A robot's cables pass up through its turning base and take the turn as twist. This part holds them still in two places: below the twist, where it hangs from the deck inside the pedestal, and beyond it, where it stands on the floor of the turret. Each place offers a milled flat of about 30 by 30 mm with two M4 threads, 16 mm apart. The bundle is to be tied about 124 mm from the flat. In the pedestal it lies against a plane 20 mm from the line through the threads, on the side away from them; in the turret against one 17 mm from that line, on the threads' side. In the pedestal it runs parallel to the flat there, in the turret at right angles to it. In the pedestal a cover plate closes the room 153 mm from the flat. The bundle may pull sideways with 50 N at the tie, reversing with each turn of the base. It is dry and indoors. Production takes 1,200 a year.

The tie point is far from the flat, so the part is an angle with a long leg: 134 mm high, 28 wide, on a 28 mm foot. Two 4.5 mm holes in the foot lie 20 mm from the heel. One laser cut and one bend make it, in 3 mm S355 with zinc plating.

At the bend, 50 N gives 50 × 118 = 5.9 N m on a section modulus of 28 × 3² / 6 = 42 mm³, or 140 MPa. That leaves a factor of 2.5 to yield, but the load reverses, so fatigue decides: with rolled faces this steel bears about 200 MPa in reversed bending, which leaves a factor of 1.4. The tip moves by about 2.4 mm, which loose cables do not mind.

Notches in both edges, 10 mm from the end, keep the tie from sliding where the bundle runs along the leg. Where it runs across, the tie goes through a slot 22 mm from the end and back over the end.

The model, in CadQuery:

```python
"""Cable bracket."""

import cadquery as cq

CLEAR = {3: 3.4, 4: 4.5, 5: 5.5, 6: 6.6, 8: 9, 10: 11, 14: 15.5}
BRACKET_T, BRACKET_WIDTH, BRACKET_FOOT, BRACKET_HOLES, BRACKET_LEGS = 3, 28, 28, (16, 20), (134, 190)
TIE_NOTCH, TIE_SLOT = (5, 6, 10), (10, 4, 22)  # across and along the leg, and from its end


def tie_angle(leg, width, slot):
    """An angle whose leg takes cable ties, in its notches and through a slot that far from its end."""
    t = BRACKET_T
    pitch, out = BRACKET_HOLES
    return (
        cq.Workplane("YZ")
        .polyline([(0, 0), (BRACKET_FOOT, 0), (BRACKET_FOOT, t), (t, t), (t, leg), (0, leg)])
        .close()
        .extrude(width / 2, both=True)
        .edges(cq.selectors.NearestToPointSelector((0, t, t)))
        .fillet(t)
        .edges(cq.selectors.NearestToPointSelector((0, 0, 0)))
        .fillet(2 * t)
        .copyWorkplane(cq.Workplane("XZ"))
        .pushPoints([(side * width / 2, leg - TIE_NOTCH[2]) for side in (-1, 1)])
        .rect(2 * TIE_NOTCH[0], TIE_NOTCH[1])
        .cutThruAll()
        .copyWorkplane(cq.Workplane("XZ"))
        .pushPoints([(0, leg - slot)])
        .rect(TIE_SLOT[0], TIE_SLOT[1])
        .cutThruAll()
        .copyWorkplane(cq.Workplane("XY", origin=(0, 0, t)))
        .pushPoints([(-pitch / 2, out), (pitch / 2, out)])
        .hole(CLEAR[4])
    )


leg = BRACKET_LEGS[0]

result = tie_angle(leg, BRACKET_WIDTH, TIE_SLOT[2])
```
